We need the outer wall of a child's vacuum-insulated bottle, 100,000 a year. Heights are from the table, on the bottle's axis.

- Inner vessel: enters from below, 69 mm across at most, tapering from 68.2 at z 30 through 67.2 at z 84 to 64.3 at z 138. Its neck, 52.8 outside, is welded airtight to yours at z 170.8. Keep 2 mm of vacuum everywhere below the neck.
- Base: a 73 mm spigot enters your open foot, whose edge is at z 10.
- Lid: bore 60.2 mm, opening to 60.6 at z 149.7 and 63.7 at its foot, z 146.7. Its right-hand groove has a 4 mm pitch and a 63.1 root, and crosses +x at z 152.1, 156.1 and 160.1. At z 161.5 the groove runs out into a relief 63.3 across, which reaches up to z 165.5.

The air presses in with 1 bar. The lid pulls up with 90 N, and a full bottle may fall 1 m.

A thin wall has to resist 1 bar from outside, seal to the inner vessel and carry the lid's thread. I use 0.5 mm 304 steel. For 136 mm of height at 37 mm radius, 0.92E(t/R)^2.5/(L/R) puts buckling near 10 bar.

The shell is deep drawn neck first, with anneals, and its closed end trimmed off. It therefore widens from the collar down: 53.8 mm at the collar, 60 at the neck, 69 at the shoulder and 74 at the foot, with a very slight barrel curve. The open foot is 73 inside, so the vessel passes and the base's spigot fits.

The collar narrows to 52.8 inside and lies against the vessel's neck for the weld. The thread is rolled out of the neck's own wall as a round bead, 62.6 over the crest. That leaves 0.25 mm to the groove's root and about 1 mm of engagement. It runs 2.2 turns and sinks into the neck over a tenth of a turn at each end.

The model, in CadQuery:

```python
"""Shell."""

import math

import cadquery as cq

BODY_R = 37
SHOULDER_R = 34.5
SHOULDER_Z = 146
BELLY_Z = 72
BELLY_FILLET = 3000
SHELL_T = 0.5
LINER_T = 0.4
SEAM_Z = 10
NECK_R, MOUTH_R = 30, 26
PITCH, TURNS, THREAD_Z, THREAD_H, NECK_BEAD = 4, 2.2, 152, 1.3, 1.4  # the maker's own thread, a round bead on the neck
DECK_Z = 175.5
DECK_T = 2.3
GASKET_T = 3
SQUEEZE = 0.6
RIM_Z = DECK_Z - DECK_T - GASKET_T + SQUEEZE
COLLAR_R = MOUTH_R + LINER_T + SHELL_T
SHELL = [(BODY_R, SEAM_Z), (BODY_R, BELLY_Z, BELLY_FILLET), (SHOULDER_R, SHOULDER_Z, 2.2), (NECK_R, SHOULDER_Z, 1.2),
         (NECK_R, RIM_Z - 6.5, 2), (COLLAR_R, RIM_Z - 3, 1.5), (COLLAR_R, RIM_Z)]


def drawn(thickness, *corners):
    """A sheet shell about Z from the corners of its outer face, listed from the foot up."""
    points = [cq.Vector(c[0], c[1]) for c in corners]

    # points along the outer face, each with its direction of travel: three for every rounded corner
    stops = [(points[0], points[1] - points[0])]
    for before, corner, after, (_, _, radius) in zip(points, points[1:], points[2:], corners[1:-1]):
        u = (before - corner).normalized()
        v = (after - corner).normalized()
        half = u.getAngle(v) / 2
        run = radius / math.tan(half)
        middle = corner + (u + v).normalized() * (radius / math.sin(half) - radius)
        stops += [(corner + u * run, u * -1), (middle, v - u), (corner + v * run, v)]
    stops.append((points[-1], points[-1] - points[-2]))

    outer = [(p.x, p.y) for p, _ in stops]
    offsets = [p + cq.Vector(0, 0, 1).cross(d).normalized() * thickness for p, d in stops]
    inner = [(p.x, p.y) for p in reversed(offsets)]

    profile = cq.Workplane("XZ").moveTo(*outer[0])
    for side in (outer, inner):
        if side is inner:
            profile = profile.lineTo(*side[0])
        for i in range(1, len(side) - 1, 3):
            profile = profile.lineTo(*side[i]).threePointArc(side[i + 1], side[i + 2])
        profile = profile.lineTo(*side[-1])
    return profile.close().revolve(360, (0, 0, 0), (0, 1, 0))


def disc(diameter, thickness):
    return cq.Workplane("XY").circle(diameter / 2).extrude(thickness)


def neck_thread(bead):
    """A round right-hand thread that sinks into the neck over a tenth of a turn at each end."""
    steps = round(TURNS * 30)
    ease = [max(0, 1 - min(k, steps - k) / 3) ** 2 for k in range(steps + 1)]
    radius = NECK_R + THREAD_H - NECK_BEAD
    points = []
    for k, e in enumerate(ease):
        angle = math.radians(12 * k)
        r = radius - 1.6 * e
        points.append((r * math.cos(angle), r * math.sin(angle), THREAD_Z + PITCH * k / 30))
    path = cq.Workplane("XY").spline(points)
    start = cq.Plane(origin=points[0], normal=path.val().tangentAt(0))
    return cq.Workplane(start).circle(bead).sweep(path)


threaded = True

shell = drawn(SHELL_T, *SHELL)
if threaded:  # rolled out of the neck's wall
    shell = shell.union(neck_thread(NECK_BEAD).cut(disc(2 * NECK_R - SHELL_T, RIM_Z)))
    shell = shell.cut(neck_thread(NECK_BEAD - SHELL_T))

result = shell
```
